At the lowest point of a drone's spray tank we need a threaded outlet, one per tank, 100 a year.

The tank is HDPE, 3 mm thick, with a 20 mm hole drilled upright through its flat sump. Take the sump's outer face as zero. A brass shut-off cock screws in from below. It has a G1/4 male thread 9 mm long, under a hexagon 20 mm across flats whose flat face makes the stop. An O-ring, 13 mm inside with a 2 mm cord, must seal at that face.

The tank should drain completely. The cock carries a strainer that is unscrewed by hand with the tank full, so expect 5 N m of twist. The liquid is fertiliser or pesticide, with only the tank's own head of pressure.

The boss has to become part of the tank, so it is HDPE like the tank, turned from bar and spin welded in. A metal bush would need a second seal in a soft wall.

Its 19.8 mm spigot fits the 20 mm hole and must end flush with the sump's floor, so that no rim holds liquid back. A spigot turned exactly 3 mm long would leave nothing for the weld to melt: spin welding sinks the boss by about 0.5 mm, and the spigot would stand that far above the floor. So the boss is turned with a 2.5 mm spigot on an 8.5 mm body; welded, they come to 3 mm and 8 mm.

Outside, the welded body is 30 mm across and 8 mm high. Its shoulder gives a welded ring from 20 to 30 mm in diameter, where 5 N m makes 1.2 MPa of shear.

G1/4 is tapped right through, so the cock's 9 mm thread goes fully in and its hexagon stops on the boss's end face. That face has a recess 18.2 mm wide and 1.55 mm deep. It squeezes the 2 mm cord by 22%, and the hexagon covers it. The O-ring seals, so the plastic thread only has to hold. Against the strainer's twist it can't be trusted to: unscrewing the strainer also turns the cock the way it comes out, with only friction to stop it, and a full tank could spill over the hands. The cock must be held by its hexagon with a 20 mm spanner whenever the strainer is unscrewed. The sprayer's designer is asked to supply that spanner, and to give the rule in the instructions and on a label beside the cock.

CAD program (build123d, mm):

```python
"""Outlet boss."""

from build123d import *

LEAD_IN = 0.5
TANK_WALL = 3
BOSS_D = 30
BOSS_H = 8
BOSS_SPIGOT = 20
G14 = 13.16
SEAL_SEAT_D = 18.2
SEAL_SEAT = 1.55
WELD_PLAY = 0.2
WELD_SINK = 0.5  # spin welding sinks the boss so far; z = 0 is the sump's outer face once it is welded


def turned(points, plane=Plane.XZ):
    """Half a section, as a sketch to revolve."""
    with BuildSketch(plane) as half:
        with BuildLine():
            Polyline(*points, close=True)
        make_face()
    return half.sketch


BOSS_PROFILE = [((BOSS_SPIGOT - WELD_PLAY) / 2 - LEAD_IN, TANK_WALL), ((BOSS_SPIGOT - WELD_PLAY) / 2, TANK_WALL - LEAD_IN), ((BOSS_SPIGOT - WELD_PLAY) / 2, WELD_SINK), (BOSS_D / 2, WELD_SINK), (BOSS_D / 2, -BOSS_H)]
SEAL_RECESS = [(SEAL_SEAT_D / 2, -BOSS_H), (SEAL_SEAT_D / 2, SEAL_SEAT - BOSS_H)]

with BuildPart() as boss:
    revolve(turned([(G14 / 2, TANK_WALL), *BOSS_PROFILE, *SEAL_RECESS, (G14 / 2, SEAL_SEAT - BOSS_H)]), Axis.Z)

result = boss.part
```
